A forklift hopper stands on a low base, made as a folded channel with open ends. Design the part that closes an end; both ends use the same one.

- The channel is 560 mm long and 104 mm high, with 14 mm outside radii at its top corners. The part is joined to it all round.
- Empty hoppers stack. The rim of the one below runs crosswise under the base, 11 mm thick, from 105 to 116 mm ahead of the base's rear face. The part must stand on it and keep the hopper from sliding off forward or backward.
- A truck driver sets the hopper down by eye.
- The weight of an empty hopper, 3.4 kN, may come on the two parts.
- Outdoor use, 2,000 a year.

A flat plate does this, laser cut from 6 mm S235. It follows the channel at 560 × 104 mm, but its top corners have a radius of 8 mm against the channel's 14 mm. They stand slightly proud there and give the weld a land.

For stacking I cut a notch in the lower edge, 50 mm wide and 25 mm deep, from 93 to 143 mm ahead of the rear. The 11 mm rim has 12 mm of room behind it and 27 mm ahead, enough for a driver to find it, while the notch's sides stop the hopper from sliding away. Above the notch 79 mm of plate remains. The bearing pressure on the rim is 3,400/(2 × 6 × 11) = 26 MPa, so 6 mm is ample. The notch's inner corners are rounded by 3 mm.

The plate also has two 11 mm holes and four upright slots, 25 × 11 mm, cut in the same pass.

The part in CadQuery (millimetres):

```python
"""Base side. x runs forward from a point 105 mm ahead of the base's rear face, z up from the lower edge."""

import cadquery as cq

PLATE = 6
DECK_R = 8
REAR_X = -105
FRONT_X = 455
BASE_H = 104
NOTCH_X, NOTCH_W, NOTCH_H = 13, 50, 25
HOLE_D, HOLE_X, HOLE_PITCH, HOLE_Z = 11, -55, 50, 50
SLOT_L, SLOT_X, SLOT_Z, SLOT_PITCH = 25, 208, 50, (70, 38)
HALF = PLATE / 2


def stacking_notch():
    return (
        cq.Workplane("XZ", origin=(NOTCH_X, HALF, 0))
        .rect(NOTCH_W, 2 * NOTCH_H)
        .extrude(PLATE)
        .edges("|Y")
        .fillet(HALF)
    )


side = (
    cq.Workplane("XZ", origin=(REAR_X, HALF, 0))
    .rect(FRONT_X - REAR_X, BASE_H, centered=False)
    .extrude(PLATE)
    .edges("|Y and >Z")
    .fillet(DECK_R)
)

holes = (
    cq.Workplane("XZ", origin=(HOLE_X, HALF, HOLE_Z))
    .pushPoints([(-HOLE_PITCH / 2, 0), (HOLE_PITCH / 2, 0)])
    .circle(HOLE_D / 2)
    .extrude(PLATE)
)

slots = (
    cq.Workplane("XZ", origin=(SLOT_X, HALF, SLOT_Z))
    .rarray(*SLOT_PITCH, 2, 2)
    .slot2D(SLOT_L, HOLE_D, 90)
    .extrude(PLATE)
)

result = side.cut(stacking_notch()).cut(holes).cut(slots)
```
